A robot's track roller turns on two sealed ball bearings on a fixed 12 mm axle. This part keeps the roller in the middle, between two side plates.

- From the bearing's face to the plate's inner face is 10 mm on each side.
- The bearing is 12 × 32 × 10. Its inner ring is about 18.4 mm across; the seal and the turning outer ring lie beyond that.
- The roller must stay free when both plates are screwed tight against the axle's ends.
- Side thrust in a turn: up to 540 N.
- It gets wet with disinfectant.
- Two go on each of six axles, for 30 robots: 360 a year.

Only the bearing's inner ring stands still, so the spacer may touch nothing else. An outside diameter of 17 mm stays inside the 18.4 mm ring and clear of the seal.

The length is 9.8 mm in a 10 mm gap. The axle's ends set the distance between the plates, and the 0.2 mm left on each side keeps the bearings from being squeezed. The bore is 12.2 mm, so the spacer slides over the axle by hand.

Thrust is no problem: inside the 0.3 mm chamfers the end face has about 83 mm², so 540 N gives 6.5 MPa. Aluminium 6061-T6 carries that easily and is quick to turn from bar. Anodising protects it from the disinfectant.

The part in build123d (millimetres):

```python
"""Roller spacer."""

from build123d import *

END_PLAY = 0.2
ROLLER_BEARING = (12, 32, 10)
ROLLER_END = 70
FRAME_HALF = 80


def half_section(*points):
    """The face that is revolved about z, from corners (radius, height); a third number chamfers that corner."""
    outline = []
    for k, point in enumerate(points):
        here = Vector(point[:2])
        neighbours = [Vector(points[k - 1][:2]), Vector(points[(k + 1) % len(points)][:2])]
        outline += [here + (other - here).normalized() * point[2] for other in neighbours] if len(point) > 2 else [here]
    return Face(Wire.make_polygon([(p.X, 0, p.Y) for p in outline]))


outside = 17
bore = ROLLER_BEARING[0] + 0.2
length = FRAME_HALF - ROLLER_END - END_PLAY
edge = 0.3

with BuildPart() as part:
    revolve(half_section((bore / 2, 0, 0.3), (outside / 2, 0, edge), (outside / 2, length, edge), (bore / 2, length, 0.3)), Axis.Z)

result = part.part
```
